Once a wiper motor's shaft is in its housing, something has to stop the ball bearing from sliding back out. That is this part's job.

Take the shaft's axis as zero. The bearing's outer ring is 22 mm across and sits in a 22 mm bore; the inner ring reaches 14 mm, and it turns. Directly behind the bearing the housing has a cross slot, 1.3 mm wide and 24 mm across, with a round top of 12 mm radius about the axis. It is open downwards, and the part must go in that way, past the fitted shaft. Later a cover closes the opening, its floor 22 mm below the axis.

The worm pushes the bearing against this part with 555 N at stall. Service must be able to remove it. Greasy surroundings, 200,000 a year.

The shaft is already in place, so a closed ring is out; a fork slides up past it. It is blanked and pierced from 1.2 mm spring steel strip in one stroke and tumbled to remove burrs.

The fork is 23.8 mm wide. Its 17 mm throat clears the turning inner ring and leaves 2.5 mm of the outer ring's face to bear on. Outside the 22 mm bore the slot's edge backs it by 0.9 mm. The thrust shears it along about 240 degrees of that bore: 555 / (46 x 1.2) = 10 MPa, so strength isn't the limit.

The prongs end 5.5 mm above the axis, past the bearing's middle. The foot reaches 21.5 mm below it, so the cover's floor keeps the fork in with 0.5 mm to spare and no fastener. A 3 mm hole near the foot takes a hook to pull it out.

The part in CadQuery (millimetres):

```python
"""Bearing clip."""

import cadquery as cq

WALL = 2.5
CLIP_W = 24
CLIP_T = 1.2
CLIP_THROAT = 17
COVER_FOOT = -24.5

foot = COVER_FOOT + WALL + 0.5
half_w = (CLIP_W - 0.2) / 2
half_throat = CLIP_THROAT / 2

# Round at the top, and straight down to its foot.
clip = (
    cq.Workplane("XY")
    .moveTo(-half_w, foot)
    .lineTo(half_w, foot)
    .lineTo(half_w, 0)
    .threePointArc((0, half_w), (-half_w, 0))
    .close()
    .extrude(CLIP_T / 2, both=True)
)

throat = (
    cq.Workplane("XY")
    .moveTo(-half_throat, CLIP_W)
    .lineTo(-half_throat, 0)
    .threePointArc((0, -half_throat), (half_throat, 0))
    .lineTo(half_throat, CLIP_W)
    .close()
    .extrude(CLIP_T, both=True)
)
top = cq.Workplane("XY").box(2 * CLIP_W, CLIP_W - 5.5, 2 * CLIP_T).translate((0, (CLIP_W + 5.5) / 2, 0))

clip = clip.cut(throat).cut(top)
clip = clip.edges("|Z").edges(">Y or <Y").fillet(0.7)

# to pull it out by
pull_hole = cq.Workplane("XY").center(0, foot + 4).circle(1.5).extrude(CLIP_T, both=True)

result = clip.cut(pull_hole)
```
